Between a small robot's chest and its left arm sits a bracket that swings fore and aft and holds the servo for lifting the arm. Origin on the arm's lift axis, along y; x outboard, y backward, z up; mm.

- Chest wall: x = -18.9; keep 2 mm off it. The swing hub is 7.94 in diameter, on z = -9.5, with two M2 screws at y = ±5.8.
- Servo: 29 x 13, ears 40 long, 33.5 from its bottom to its spline's tip. The output is on the lift axis and points backward, the long end down. Its ears stand on two tapped posts, 9.3 long, which M2 screws hold to the bracket at z = 10 and -25. Its lead leaves at the top, toward the chest.
- At the front, an idle pivot is held by an M3 screw on the lift axis.
- The arm's fork swings round it, up to 90 degrees outward. It is 43.3 wide inside, and its web is 14.2 from the lift axis. The arm's drive hub, 7.94 in diameter, passes through the bracket's rear onto the servo's spline and turns there.
- Load: arm 0.14 kg, plus 0.1 kg at 106 from the axis.
- 2 a year.

A channel open to the outside suits this: the web faces the chest, and two cheeks carry servo and pivot. The loads are a few newtons, so 1.9 mm sheet is enough. It is 5052-H32, laser-cut and bent.

The cheeks stand 35.5 mm apart inside. The servo has to go in whole and then slide its spline back into the rear bore. That takes its 33.5 mm, plus 1.5 for the pivot's nut on the front cheek, and leaves 0.5. Outside, the bracket is 39.3 mm wide, 2 mm clear of the fork on each side.

From z = -29 to 13 the cheeks cover the servo's ears.

The sheet is too thin for an M3 thread, so the front cheek has a 4.2 mm hole for a self-clinching nut. M2 still gets over four turns, and is tapped directly beside the hub's 8 mm bore. A notch in the web's top edge lets the lead out.

The model, in CadQuery:

```python
"""Left shoulder bracket."""

import cadquery as cq

CHEST_W = 186
SHOULDER_Z = 80.5  # shoulder pitch axis in the chest
ROLL_X, ROLL_Z = 110, 90  # shoulder roll axis in the chest
TL = 1.9
GAP = 2  # between plates that swing past each other: room for a screw head
LEAD = 0.3
M2 = 2
M2_FREE = 2.4
CLINCH = 4.2
SMALL_HOLES = [(10, 0), (-25, 0)]
SMALL_BAY = 35.5  # inside a bracket that holds a small servo: room to slide its spline into the bore
DRIVE_JOURNAL = 8
DRIVE_SCREWS = 5.8
SHOULDER_WEB = CHEST_W / 2 - TL + GAP - ROLL_X
SHOULDER_TOP, SHOULDER_LOW, SHOULDER_REACH = 13, -29, 11
BAY = SMALL_BAY / 2 + TL  # outer faces of the cheeks, from the middle

ROLL_SERVO_EARS = [(-across, along) for along, across in SMALL_HOLES]

length, height = SHOULDER_REACH - SHOULDER_WEB, SHOULDER_TOP - SHOULDER_LOW
pitch_z = SHOULDER_Z - ROLL_Z

# Web and cheeks, bent from one sheet
inside = (
    cq.Workplane("XY", origin=(SHOULDER_WEB + TL, 0, SHOULDER_LOW))
    .box(length, 2 * (BAY - TL), height, centered=(False, True, False))
    .edges("|Z and <X")
    .fillet(TL)
)
part = (
    cq.Workplane("XY", origin=(SHOULDER_WEB, 0, SHOULDER_LOW))
    .box(length, 2 * BAY, height, centered=(False, True, False))
    .edges("|Z and <X")
    .fillet(2 * TL)
    .cut(inside)
)
part = part.edges("|Y").edges(">X and <Z").fillet(9)
part = part.edges("|Y").edges(">X and >Z").fillet(SHOULDER_REACH)

# Web
web = cq.Workplane("YZ", origin=(SHOULDER_WEB, 0, 0))
part = part.cut(web.pushPoints([(-5, SHOULDER_TOP)]).slot2D(12, 7, 90).extrude(TL))  # way for the servo's lead
part = part.cut(web.pushPoints([(0, pitch_z)]).circle(DRIVE_JOURNAL / 2).extrude(TL))
part = part.cut(web.pushPoints([(-DRIVE_SCREWS, pitch_z), (DRIVE_SCREWS, pitch_z)]).circle(M2 / 2).extrude(TL))

# Cheeks
part = part.cut(cq.Workplane("XZ", origin=(0, TL - BAY, 0)).circle(CLINCH / 2).extrude(TL))
cheek = cq.Workplane("XZ", origin=(0, BAY, 0))
part = part.cut(cheek.circle(DRIVE_JOURNAL / 2).extrude(TL))
part = part.cut(cheek.pushPoints(ROLL_SERVO_EARS).circle(M2_FREE / 2).extrude(TL))

# Lead-in at each end of the reamed holes
part = (
    part.edges("%CIRCLE")
    .filter(lambda e: abs(e.radius() - DRIVE_JOURNAL / 2) < 1e-3)
    .chamfer(LEAD)
)

result = part
```
